Warning lamps sit on a robot's flat aluminium deck, outdoors at times, and water must not get in below them. Design the seal between lamp and deck.

Everything is measured from the lamp's centre. The lamp's flat base is 105 mm by 180 mm, with corners of radius 22. Two M5 studs stand on the long axis, 60 mm either side of the centre, and pass through the deck. A 4 mm lead goes through a 10 mm hole in the deck at the centre. With their lock nuts done up, the base stands 0.8 mm above the deck.

Sun, rain, hose spray and vibration from driving; the lamp weighs about 0.3 kg. There are two lamps on each of 100 robots, so 200 a year.

Three holes in the deck need sealing, and all lie inside the base. A full pad surrounds each of them with rubber; a ring along the rim would leave all three open to any water that passes it.

The pad is soft closed-cell EPDM sponge, which stands sun and rain, 1 mm thick. In the 0.8 mm gap it is squeezed by a fifth. At about 0.03 MPa, its 18,400 mm² then ask some 550 N of the two nuts. Solid rubber, at 0.6 MPa or more, would ask 11 kN, far too much for two M5 studs in a lamp. Only the nuts set the gap, and done up hard they would crush the sponge. So each gets a quarter turn once the base lies on the pad: at M5's pitch of 0.8 mm that is 0.2 mm, and its nylon ring holds it there. The nuts press hardest near the studs; the middles of the long sides lie about 80 mm away and get least, so a hose test should look there first.

The outline is the base's own, 105 × 180 mm with 22 mm corners, so nothing sticks out to catch dirt. The stud holes are 5.5 mm, and the lead's hole is 10 mm like the deck's. Laser cutting from sheet needs no die, which 200 a year would hardly repay.

The part in build123d (millimetres):

```python
"""Lamp gasket."""

from build123d import *

CLEAR = {3: 3.4, 4: 4.5, 5: 5.5, 6: 6.6, 8: 9, 10: 11}
GASKET_T = 1
LAMP = (105, 180)
LAMP_R = 22
LAMP_STUD_PITCH, LAMP_LEAD_HOLE = 120, 10
HIGH = (Align.CENTER, Align.CENTER, Align.MAX)
SIDES = (-1, 1)  # either side of the centre


def drill(d, depth, places):
    with Locations(*places):
        Cylinder(d / 2, depth, align=HIGH, mode=Mode.SUBTRACT)


LAMP_STUDS = [Pos(0, s * LAMP_STUD_PITCH / 2) for s in SIDES]

with BuildPart() as gasket:
    with BuildSketch():
        RectangleRounded(*LAMP, LAMP_R)
        Circle(LAMP_LEAD_HOLE / 2, mode=Mode.SUBTRACT)
    extrude(amount=GASKET_T)
    drill(CLEAR[5], GASKET_T, [Pos(0, 0, GASKET_T) * p for p in LAMP_STUDS])

result = gasket.part
```
